The tail screw of a laser gun's side cover, a countersunk M3 x 8, falls just above the clamp that keeps the beam mirror aimed, and needs something to hold in that leaves the clamp alone. Cover and squeezed gasket take up 3.4 mm of the screw, and the body below has a recess 6 mm deep, with the clamp's top 2.2 mm under its floor. Seen from the cover, with the tail screw at (0, 0), the body has M3 threads in solid metal at (−13.9, −6.1) and (11.0, −6.1), of which the second breaks into the beam's bore 4.7 mm down, and the recess runs 3.2 mm outside the figure through these three points and (5.3, −9.6), where its floor is solid too; the gasket must lie flat across it, and 400 are needed a year.

If the tail screw went into the clamp, tightening the cover would shift the mirror after it had been aimed. This small bridge takes the screw's pull to the body instead. It is milled from 6061-T6 flat bar and anodised.

It is 6 mm thick, which fills the recess flush for the gasket and keeps 2.2 mm off the clamp. The tail screw reaches 8 − 3.4 = 4.6 mm into its M3 thread, so the tip stays inside. The outline follows the recess with 0.05 mm of play.

Two M3 screws hold it, their heads sunk in seats 3.2 mm deep so that they stay clear of the gasket. They are M3 x 8 and reach 8 − 2.8 = 5.2 mm into the body, where the tip of one stands 0.1 mm into the beam's bore; longer ones must not be used. The tail screw pulls 6.1 mm to one side of their line and would tip the bridge. The heel on the other side, at (5.3, −9.6), bears on the recess's solid floor and stops that.

The part in CadQuery (millimetres):

```python
"""Cover bridge. Spans the galvanometer's clamp without touching it, so that the cover's tail screw leaves the aim alone.

The origin is where the beam meets the mirror, with x along the beam to the nozzle and z toward the cover.
The tail screw's hole is at (-27.0, -18.9); the line through the other two holes is turned 9.6 degrees clockwise from x, seen from the cover.
"""

from math import cos, radians, sin
import cadquery as cq

UP = (0, 0, 1)
CLEAR = {2.5: 2.9, 3: 3.4, 4: 4.5, 5: 5.5, 6: 6.6}  # clearance holes
GUN_SIDE = 16.5
RAKE = 20  # the grip stands 110 degrees from the beam
GRIP = cq.Plane((0, 0, 0), (cos(radians(RAKE)), -sin(radians(RAKE)), 0), (-sin(radians(RAKE)), -cos(radians(RAKE)), 0))  # x to the trigger, z down the grip
MIRROR_LEAN = (90 - RAKE) / 2
GALVO = cq.Plane((0, 0, 0), UP, (-cos(radians(MIRROR_LEAN)), -sin(radians(MIRROR_LEAN)), 0))
GALVO_CLAMP_Z = 33
BRIDGE_SCREWS, BRIDGE_HEEL = [(-31.5, 35.5), (-7, 31)], (-12, 35.5)  # of the cover's bridge, across and down the grip
BRIDGE_T, BRIDGE_PLAY, BRIDGE_SEAT = 6, 0.05, (8, 3.2)  # seats of its screws' heads: across, deep
POCKET_CORNER = 3.2


def by_grip(w, g):
    return GRIP.toWorldCoords((w, 0, g)).toTuple()[:2]


GALVO_CLAMP_AT = GALVO.toWorldCoords((0, 0, GALVO_CLAMP_Z)).toTuple()[:2]  # here the cover's tail is screwed to its bridge
BRIDGE_CORNERS = [GALVO_CLAMP_AT, *[by_grip(*p) for p in (BRIDGE_SCREWS[0], BRIDGE_HEEL, BRIDGE_SCREWS[1])]]

bridge = (
    cq.Workplane("XY", origin=(0, 0, GUN_SIDE - BRIDGE_T))
    .polyline(BRIDGE_CORNERS)
    .close()
    .offset2D(POCKET_CORNER - BRIDGE_PLAY)
    .extrude(BRIDGE_T)
    .faces(">Z")
    .workplane(origin=(0, 0, GUN_SIDE))
    .pushPoints([GALVO_CLAMP_AT])
    .hole(3)
    .pushPoints([by_grip(*p) for p in BRIDGE_SCREWS])
    .cboreHole(CLEAR[3], BRIDGE_SEAT[0], BRIDGE_SEAT[1])
)

result = bridge
```
